- Carries the air cylinder of a vacuum valve and clamps the plate from which its bellows hangs.
- Datum: this part's underside and the rod's axis; y points to the rear.
- Below: the bellows plate, 243 mm across with a 36 mm hole, lies against the datum. The body's flange, 270 mm across, ends 1 mm lower and has twelve M6 threads on 255 mm.
- Above: a cylinder 95 mm square, with M8 fixing points on a 75 mm square. Lid, cylinder and bellows are lifted out as one.
- A bronze bush, 32.03 mm outside, guides the 25 mm rod.
- The bellows, 75 mm in mean diameter, moves at 85 mm/s and must breathe room air. Behind the cylinder, the top is free from y = 70 to 88.
- A junction box stands at y = 100, with fixing points at x ±37.
- Load: the locked rod pulls the cylinder up with 4.6 kN.
- Clean room; 120 a year.

The lid is a 270 mm disc, 19.5 mm thick, turned from 304 and then drilled and milled. Its unpainted underside meets room air, and 304 doesn't rust there.

The thickness gives the bush a long press seat in the 32 mm bore and leaves room for sunk screws from both sides. The cylinder's four M8 screws come from below, so the cylinder stays on when the lid is lifted out. Their 8 mm heads sit in 9.5 mm counterbores, clear of the bellows plate. Twelve M6 screws from above hold the lid, and each takes 4.6/12 = 0.4 kN of the pull.

The bellows breathes through a channel in the underside, 7 mm wide and 3 mm deep, and a 4 mm hole at y = 79. At 85 mm/s it shifts (4,418 - 491) mm² x 85 = 0.33 L/s, which passes the hole at about 27 m/s and builds up little pressure.

Two M4 threads at the rear take the junction box.

The part in build123d (millimetres):

```python
"""Valve lid."""

import math
from collections import namedtuple
from build123d import *

Screw = namedtuple("Screw", "size length")
Tube = namedtuple("Tube", "outside bore length")


def polar(radius, angle):
    return radius * math.cos(math.radians(angle)), radius * math.sin(math.radians(angle))


def circle(diameter, count, start=0):
    return [polar(diameter / 2, start + 360 * k / count) for k in range(count)]


def corners(x, y):
    return [(x / 2, y / 2), (-x / 2, y / 2), (-x / 2, -y / 2), (x / 2, -y / 2)]


PITCH = {3: 0.5, 4: 0.7, 5: 0.8, 6: 1, 8: 1.25, 10: 1.5, 12: 1.75, 16: 2}
CLEAR = {3: 3.4, 4: 4.5, 5: 5.5, 6: 6.6, 8: 9, 10: 11, 12: 13.5}
SINK = {3: 6.5, 4: 8, 5: 10, 6: 11, 8: 14, 10: 18}
CENTRE = [(0, 0)]
TOP_FLANGE = Tube(270, 226, 18.5)
LID_T = 19.5
LOBES = corners(75, 75)
ROD_D = 25
BREATHER_D, BREATHER_Y, BREATHER_SLOT = 4, 79, (7, 3)
LID_HOLES = circle(255, 12, 15)
LID_SCREW = Screw(6, 20)
LID_SEAT = 11
GUIDE_BUSH = Tube(32, ROD_D, 28)
BOTTOM_CAP_SCREW = Screw(8, 65)
BOTTOM_CAP_SEAT = 9.5
JUNCTION_Y = 100
JUNCTION_HOLES = [(-37, 0), (37, 0)]
JUNCTION_SCREW = Screw(4, 20)


def disc(d, z0, z1, at=CENTRE, on=Plane.XY, bore=0, mode=Mode.ADD):
    with BuildSketch(on.offset(z0)) as sketch:
        with Locations(*at):
            Circle(d / 2)
            if bore:
                Circle(bore / 2, mode=Mode.SUBTRACT)
    extrude(sketch.sketch, z1 - z0, dir=on.z_dir, mode=mode)


def drill(d, z0, z1, at=CENTRE, on=Plane.XY, bore=0):
    disc(d, z0, z1, at, on, bore, Mode.SUBTRACT)


def tap(size, face, depth, at=CENTRE, on=Plane.XY, pitch=None):
    """A blind thread from the face, with its core hole two and a half pitches deeper."""
    pitch = pitch or PITCH[size]
    drill(size, face, face + depth, at, on)
    drill(round(size - pitch, 1), face, face + depth + math.copysign(2.5 * pitch, depth), at, on)


def counterbore(size, face, seat, through, at=CENTRE, on=Plane.XY):
    drill(SINK[size], face, seat, at, on)
    drill(CLEAR[size], seat, through, at, on)


def key_outline(length, width, on=Plane.XY):
    with BuildSketch(on) as sketch:
        with Locations((0, length / 2)):
            SlotOverall(length, width, rotation=90)
    return sketch.sketch


with BuildPart() as piece:
    disc(TOP_FLANGE.outside, 0, LID_T, bore=GUIDE_BUSH.outside)
    counterbore(LID_SCREW.size, LID_T, LID_SEAT, 0, LID_HOLES)
    counterbore(BOTTOM_CAP_SCREW.size, 0, BOTTOM_CAP_SEAT, LID_T, LOBES)
    tap(JUNCTION_SCREW.size, LID_T, -7, [(x, JUNCTION_Y + y) for x, y in JUNCTION_HOLES])
    # the inside of the bellows breathes through a channel and a hole behind the cylinder
    extrude(key_outline(BREATHER_Y + BREATHER_SLOT[0] / 2, BREATHER_SLOT[0]), BREATHER_SLOT[1], mode=Mode.SUBTRACT)
    drill(BREATHER_D, 0, LID_T, [(0, BREATHER_Y)])

result = piece.part
```
